- Job: link between the roll joint and the wrist of a small robot arm; 200 a year, indoors.
- Datum: x along the roll axis, y across. The roll reducer's output face is at x = 63: Ø59 rim, eight M3 threads on a 52 mm circle, one 3 mm pin. They must be reachable from the front.
- A wire guard tube, Ø11.5 seat, enters there on the axis.
- Wrist: bends ±135° about x = 260, is 73 wide, 74 at its round nose, and its tail sweeps 83 mm radius.
- Bend reducer: Ø70 rim seated at y = 44, Ø54 passage, eight M3 on 64 mm.
- Opposite journal: face y = −46, Ø52 spigot, four M3 on 59.5 mm.
- Motor: 40 mm square, 90 long, lying across at x = 135 behind the face y = 46. Its plate slides ±1.5 mm in x on two M4 screws at z = ±27.
- Side covers: M3 screws at x = 179, z = ±37 and x = 295.5, z = ±17.
- Elbow: its Ø92 neck ends at x = 60, and the forearm rolls against it without touching.
- Wires and hose: on the face y = −46 an M3 clip screw at x = 182, z = 22 and an M4 earth screw at x = 186, z = −14; on top an M3 clip screw at x = 78, y = 0; under the motor room's roof an M4 tie post at x = 100, y = −28.
- Zero marks for a gauge's pins, Ø3 and 2 deep: on the root at x = 65, 25° from the top toward +y, and under the cheek at x = 260, y = −42.
- Load: 3 kg at x = 350, wrist 2 kg at x = 288.

The wrist needs support on both sides, so the front is a fork: 76 mm between cheeks, 1.5 mm clear of the wrist's body each side, and 1 mm clear of its nose, which dips between them near full bend. Its floor is at x = 172, 88 mm from the bend axis, for a sweep of 83.

Static load at the fork's floor is about 7.5 N m. Rolled on its side, even one 8 × 87 mm cheek taking it all sees 7,500 / 930 = 8.1 MPa. The cheeks are 8 mm thick for their M3 threads, not for strength.

Behind the fork is a room 93 × 78 mm, open to one side, for the motor and its wires. The motor's window is 45 × 42 mm, which leaves room for the slide. The eight roll screws sit on a 10 mm floor in this room. A Ø59 hole through the 6 mm web from the fork lets a long driver reach them.

A hollow shape like this suits a sand casting in A356 round one core. The fork, both sides and the root are then milled.

The part in build123d (millimetres):

```python
"""Forearm."""

from collections import namedtuple
from functools import cache
from math import atan2, cos, degrees, radians, sin, tan
from build123d import *

PX, NX, PY, NY, PZ, NZ = (1, 0, 0), (-1, 0, 0), (0, 1, 0), (0, -1, 0), (0, 0, 1), (0, 0, -1)
OVER = Rot(180, 0, 0)


def place(point, out, across=None):
    return Location(Plane(point, x_dir=across or (PZ if out[0] else PX), z_dir=out))


def places(out, level, spots):
    """Places on a face square to an axis; spots give the other two coordinates in the order x, y, z."""
    k = [abs(v) for v in out].index(1)
    return [place((*s[:k], level, *s[k:]), out) for s in spots]


def polar(r, angle):
    return r * cos(radians(angle)), r * sin(radians(angle))


def bolt_circle(at, pcd, count, first=None):
    first = 180 / count if first is None else first
    return [at * Pos(*polar(pcd / 2, first + 360 * k / count)) for k in range(count)]


def up(z):
    return Pos(0, 0, z)


def raised(spots, z):
    return [p * up(z) for p in spots]


FOREARM = 260
CLEAR = {2.5: 2.9, 3: 3.4, 4: 4.5, 5: 5.5, 6: 6.6, 8: 9, 10: 11}
LEAD_IN = 0.5
Reducer = namedtuple("Reducer", "outside ring ring_pcd ring_screw ring_screws output length pcd screw screws spline adapter")
R17 = Reducer(80, 11, 74, 3, 12, 59, 20, 52, 3, 8, 43, 0)  # sizes 17 and 14 are of the flat series
R14 = Reducer(70, 11, 64, 3, 8, 49, 20, 43, 3, 6, 35, 6)
DOWEL, DOWEL_LENGTH, DOWEL_SUNK = 3, 10, 6  # spring pins clock the outputs, which their pilots centre
DOWEL_ROOM = DOWEL_LENGTH - DOWEL_SUNK + 0.5
J4_AT = place((43, 0, 0), PX)
J5_AT = place((0, 55, 0), NY)


def ring_holes(r, at):
    return bolt_circle(at, r.ring_pcd, r.ring_screws)


def output_holes(r, at):
    return bolt_circle(at, r.pcd, r.screws)


def dowel_holes(r, at, count=1):
    return bolt_circle(at, r.pcd, count, 0)


J5_CENTRES = 125
PLATE_SLOTS = 27
MOTOR_WINDOW = (45, 42)
WINDOW_CORNER = 3.5
CORED_WINDOW = (39, 36)
GUARD_SEAT = 11.5
Journal = namedtuple("Journal", "flange thick pilot pcd screw bore")
SMALL_JOURNAL = Journal(68, 3, 52, 59.5, 3, 13)
MARK_D, MARK_DEPTH = 3, 2
ROOT_X, ROOT_R, FORE_X, FORE_HIGH, NOSE_R, FORE_HALF = 61, 45.5, 70, 44.5, 43, 46
FORK_X, FORK_HALF, FORK_CORNER, FORE_ROOM_X, ACCESS_D = 172, 38, 7.5, (73, 166), 59
FORK_LENGTH = 150
FORE_MARKS = [Rot(-25, 0, 0) * place((ROOT_X + 4, 0, ROOT_R), PZ), place((FOREARM, 4 - FORE_HALF, -NOSE_R), NZ)]
FORE_EARTH = place((186, -FORE_HALF, -14), NY)
WIRE_COVER = (23, 8, 4)
COVER_HOLES = [(x, s * z) for x, z in [(179, 37), (FOREARM + 35.5, 17)] for s in (-1, 1)]
J5_MOTOR_AT = place((FOREARM - J5_CENTRES, FORE_HALF, 0), PY, NX)
SMALL_JOURNAL_AT = place((FOREARM, -FORE_HALF, 0), NY)
FORE_POST = place((100, -28, 39), NZ)
CHEEK_CLIP = place((182, -FORE_HALF, 22), NY)
CLIPS = {"root": place((78, 0, FORE_HIGH + 1), PZ, (0.3, -1, 0)), "fork": place((215, -FORE_HALF - WIRE_COVER[0], 20), NY, (1, 0, -0.7))}
BELOW, ABOVE = (Align.CENTER, Align.CENTER, Align.MAX), (Align.CENTER, Align.CENTER, Align.MIN)


def holes(spots, d, depth, above=0):
    with Locations(*raised(spots, above)):
        Cylinder(d / 2, depth + above, align=BELOW, mode=Mode.SUBTRACT)


def zero_marks(spots):
    holes(spots, MARK_D, MARK_DEPTH, 1.5)


def dowel_seat(r, at):
    """The blind hole for the pin of the reducer whose hat flange lies there."""
    holes(dowel_holes(r, at * up(r.length) * OVER), DOWEL, DOWEL_ROOM)


def seat(at, d, depth):
    """A bore with its lead-in."""
    holes([at], d, depth)
    with Locations(at):
        Cone(d / 2 - LEAD_IN, d / 2 + LEAD_IN, 2 * LEAD_IN, align=BELOW, mode=Mode.SUBTRACT)


def slab(at, size, radius, height, taper=0, mode=Mode.ADD):
    with BuildSketch(Plane(at)) as outline:
        RectangleRounded(*size, radius)
    extrude(outline.sketch, height, taper=taper, mode=mode)


def block(xs, ys, zs, mode=Mode.ADD):
    with Locations(tuple(sum(v) / 2 for v in (xs, ys, zs))):
        Box(*(abs(v[1] - v[0]) for v in (xs, ys, zs)), mode=mode)


def side(y):
    """The plane at y on which a sketch's coordinates are x and z; it faces -y."""
    return Plane.XZ.offset(-y)


def plate_holes(at):
    return [at * Pos(0, s * PLATE_SLOTS) for s in (-1, 1)]


def forearm_outline(y, inset=0):
    with BuildSketch(side(y)) as outline:
        rear, nose = FORE_X + inset, NOSE_R - inset
        lean = degrees(atan2(FORE_HIGH - NOSE_R, FOREARM - FORE_X))
        dx, dz = polar(nose, 90 - lean)
        high = dz + (FOREARM + dx - rear) * tan(radians(lean))
        with BuildLine():
            Polyline((FOREARM + dx, dz), (rear, high), (rear, -high), (FOREARM + dx, -dz))
            ThreePointArc((FOREARM + dx, -dz), (FOREARM + nose, 0), (FOREARM + dx, dz))
        make_face()
        fillet(outline.vertices().group_by(Axis.X)[0], 14 - inset)
    return outline.sketch.face()


@cache
def forearm_skin():
    with BuildPart() as skin:
        extrude(forearm_outline(0), FORE_HALF, both=True)
        with Locations(place((ROOT_X, 0, 0), PX)):
            Cylinder(ROOT_R, FORE_X - ROOT_X - 1, align=ABOVE)
        with BuildPart():  # the round root runs out into the flat faces
            with Locations(place((FORE_X - 1, 0, 0), PX)):
                Cone(ROOT_R, ROOT_R - 4, 70, align=ABOVE)
            block((ROOT_X, FORK_X), (2 - FORE_HALF, FORE_HALF - 2), (-50, 50), Mode.INTERSECT)
    return skin.part


@cache
def forearm_room(stock=0):
    """The fork's gap, and the motor's room with its windows."""
    length, middle = FORE_ROOM_X[1] - FORE_ROOM_X[0], sum(FORE_ROOM_X) / 2
    with BuildPart() as room:
        slab(place((middle, FORK_HALF, 0), NY), (length, 78), 10, 92)
        slab(J5_MOTOR_AT * up(8), CORED_WINDOW, 3, -20)
        slab(Pos(FORK_X + FORK_LENGTH / 2 + stock, 0, -55), (FORK_LENGTH, 2 * (FORK_HALF - stock)), FORK_CORNER, 110)
        with Locations(place((FORK_X + 6, 0, 0), NX)):  # way in for a driver 250 long
            Cylinder(ACCESS_D / 2, 16, align=ABOVE)
    return room.part


J4_OUTPUT_SEATS = output_holes(R17, place((FORE_ROOM_X[0], 0, 0), PX))

with BuildPart() as part:
    add(forearm_skin())
    add(forearm_room(), mode=Mode.SUBTRACT)
    root = place((ROOT_X, 0, 0), NX)
    seat(root, R17.output, J4_AT.position.X + R17.length - ROOT_X)
    holes([root], GUARD_SEAT, 13)
    holes(J4_OUTPUT_SEATS, CLEAR[R17.screw], 12)
    dowel_seat(R17, J4_AT)
    slab(J5_MOTOR_AT, MOTOR_WINDOW, WINDOW_CORNER, FORK_HALF - FORE_HALF, mode=Mode.SUBTRACT)
    cheek = place((FOREARM, FORE_HALF, 0), PY)
    seat(cheek, R14.outside, FORE_HALF - J5_AT.position.Y + R14.ring)
    holes([cheek], R14.output + 5, 9)
    holes(ring_holes(R14, cheek), R14.ring_screw, 9)
    seat(SMALL_JOURNAL_AT, SMALL_JOURNAL.pilot, 9)
    holes(bolt_circle(SMALL_JOURNAL_AT, SMALL_JOURNAL.pcd, 4), SMALL_JOURNAL.screw, 9)
    holes(places(PY, FORE_HALF, COVER_HOLES) + places(NY, -FORE_HALF, COVER_HOLES) + [CHEEK_CLIP], 3, 9)
    holes([CLIPS["root"]], 3, 12)
    holes(plate_holes(J5_MOTOR_AT) + [FORE_POST, FORE_EARTH], 4, 9)
    zero_marks(FORE_MARKS)

result = part.part
```
